Shielding gas, about 15 l/min of argon mix, has to surround the arc of a 350 A welding torch in a calm stream, and the part that guides it sits in the arc's heat and spatter. It screws on an insulator with an M16 × 1 thread from 14 to 24 mm ahead of the torch neck's end, against a 22 mm shoulder at 14 mm; inside it, an 8 mm contact tip narrows from 78 mm on and ends at 88 mm. It must come off by hand for cleaning, leave a view of the seam, and be made 1,200 times a year.

Heat decides the material: copper carries it back from the mouth, and spatter sticks to it less than to steel. The piece is turned from drawn copper tube, so little metal is cut away.

The bore is 15 mm, which leaves 3.5 mm round the tip before spatter can bridge the gap. There the area is 126 mm², and 15 l/min flows at 2 m/s. The bore stays plain as far as the mouth, so nothing stirs the stream.

The nozzle ends at 92 mm, 4 mm past the tip, and shields it. The outside is 21 mm, just under the insulator's shoulder, and from 70 mm on it tapers to 17.5 mm for a view of the seam. The wall is 3 mm, and 1.25 mm at the mouth. The M16 thread is 12 mm long, 2 mm more than the insulator's, so the nozzle seats on the shoulder.

The part in FreeCAD (millimetres):

```python
"""Gas nozzle."""

import FreeCAD as App
import Part
from FreeCAD import Vector

# Corners (diameter, height)
outside = [(21, 14), (21, 70), (17.5, 92)]
inside = [(16, 14), (16, 26), (15, 26), (15, 92)]


def turned(start, end):
    """A round section between two corners (diameter, height)."""
    (d1, z1), (d2, z2) = start, end
    if d1 == d2:
        return Part.makeCylinder(d1 / 2, z2 - z1, Vector(0, 0, z1))
    return Part.makeCone(d1 / 2, d2 / 2, z2 - z1, Vector(0, 0, z1))


body = turned(outside[0], outside[1]).fuse(turned(outside[1], outside[2]))
bore = turned(inside[0], inside[1]).fuse(turned(inside[2], inside[3]))
piece = body.cut(bore).removeSplitter()

result = piece
Part.show(result)
```
